Please design the top of the hood that covers the cables behind a robot's swivelling turret. Datum is the swivel axis, x forward, y left, angles from x towards y.

The top lies on the upper edge of a rolled skirt of 1.5 mm steel, 196 mm in outside radius, which runs from 140 degrees round the back to 270. The two are welded from inside. Two posts with M6 threads hold it, at (−100, 72) and (−78, −96).

In front, a cast wall rises past it. At this height the wall reaches back to x = −80 at y = 0 and curves away forward on both sides, to about y = −76 at x = −48. On the right, a bracket with the cable sleeve stands at y = −152, 36 mm wide, from x = −44 forward; keep that way up open.

It sees coolant mist, and fitters' hands. 1,200 a year.

The hood needs a flat lid that follows the skirt behind and keeps clear of the wall and the cable sleeve in front. One laser-cut plate of S235 does it, with no bends, and it welds readily to the steel skirt.

The back edge is an arc of 196 mm radius, flush with the skirt. The front edge runs straight at x = −90 between y = −44 and 44, which leaves 10 mm to the cast wall. On the right it steps forward to x = −48, 4 mm behind the sleeve's bracket.

The skirt carries only the back, so the front edge is free between the posts. At 4 mm the plate is (4 / 1.5)³ = 19 times as stiff as the skirt's sheet would be, and needs no folded rim.

Two 6.6 mm holes take the M6 screws with a little play for the welded hood. The outline's edges are broken by 0.3 mm for the hands, and powder coat goes on after welding.

CAD program (build123d, mm):

```python
"""Hood top."""

import math
from build123d import *

def ring(count, circle, start=0, centre=(0, 0), step=None):
    """Spots on a bolt circle."""
    turns = [math.radians(start + k * (step or 360 / count)) for k in range(count)]
    return [(centre[0] + circle / 2 * math.cos(t), centre[1] + circle / 2 * math.sin(t)) for t in turns]


def polar(radius, angle, centre=(0, 0)):
    return ring(1, 2 * radius, angle, centre)[0]


CLEAR = {3: 3.4, 4: 4.5, 5: 5.5, 6: 6.6, 8: 9, 10: 11, 16: 18}
EDGE_BREAK = 0.3  # on every cut edge that a hand meets: milled on the large castings, brushed on the large sheet pieces; small pieces are tumbled
HOOD_R = 196
HOOD_PLATE = 4
HOOD_START = 140
HOOD_POSTS = [(-100, 72), (-78, -96)]


def cut_edges(part, thickness):
    """The square edges along both sides of a sheet piece's outline."""
    sides = {}
    for face in part.faces():
        for edge in face.edges():
            sides.setdefault(edge, []).append(face.normal_at(edge @ 0.5))
    return [edge for edge, normals in sides.items() if abs(normals[0].dot(normals[-1])) < 0.1 and not edge.is_closed and abs(edge.length - thickness) > 0.01]


HOOD_EDGE = [(-48, -math.sqrt(HOOD_R ** 2 - 48 ** 2)), (-48, -108), (-90, -44), (-90, 44), (-80, 92)]

with BuildPart() as part:
    with BuildSketch():
        with BuildLine():
            Polyline(*HOOD_EDGE, polar(HOOD_R, HOOD_START))
            ThreePointArc(polar(HOOD_R, HOOD_START), (-HOOD_R, 0), HOOD_EDGE[0])
        make_face()
        with Locations(*HOOD_POSTS):
            Circle(CLEAR[6] / 2, mode=Mode.SUBTRACT)
    extrude(amount=HOOD_PLATE)
    chamfer(cut_edges(part.part, HOOD_PLATE), EDGE_BREAK)

result = part.part
```
